On our tracked mower the rear track wheel hangs from a shelf that sticks out from the side wall. We need a piece that stops the shelf folding up against the wall.

Measure from the corner where the wall's outer face meets the shelf's top. Both are 4 mm steel, and the inside bend between them has a 4 mm radius. The wheel's centreline lies 88 mm out from the wall. On a bump it pushes up with 2.3 kN, so 200 N m at the wall. Behind the wall a cross tube lies 131 to 171 mm above the shelf; its front face is 2.5 mm ahead of your piece's mid-plane.

Room: the wheel's near face is 77 mm out. Near the top the track's guide teeth come to 64 mm out, and at 180 mm height the track band passes 19 mm behind your mid-plane. It lives outdoors in mud. We need 1,000 a year.

The piece has to carry 200 N m from the shelf into the wall, and from there into the cross tube. A flat plate welded on edge does that, so I laser-cut it from 5 mm S235, which welds to the wall without trouble.

It is 180 mm tall. That takes its upper end past the tube's top at 171 mm, so the push ends against the tube and not in the middle of a 4 mm sheet. The root along the wall is 174 mm long: 200,000 / (5 × 174² / 6) = 8 MPa. The root on the shelf is the weaker one, at 58 − 6 = 52 mm: with the whole 200 N m on it, 200,000 / (5 × 52² / 6) = 89 MPa, and S235 yields at 235 MPa. Stiffness of the joint matters here, not strength.

The foot runs 58 mm out along the shelf, 19 mm short of the wheel. The free edge tapers to 36 mm at the top, well inside the guide teeth. The inner corner is cut off by 6 mm, so that the plate passes the 4 mm bend and sits flat on both faces. A 4 mm radius takes the point off the top corner.

The part in CadQuery (millimetres):

```python
"""Rear gusset."""

import cadquery as cq

GUSSET_T = 5
GUSSET_H = 180
GUSSET_BASE = 54
GUSSET_TIPS = (10, 36)

base = GUSSET_BASE + 4
tip = GUSSET_TIPS[1]

result = (
    cq.Workplane("XY")
    .polyline([(6, 0), (base, 0), (base, 8), (tip, GUSSET_H), (0, GUSSET_H), (0, 6)])
    .close()
    .extrude(GUSSET_T / 2, both=True)
    .edges(cq.selectors.NearestToPointSelector((tip, GUSSET_H, 0)))
    .fillet(4)
)
```
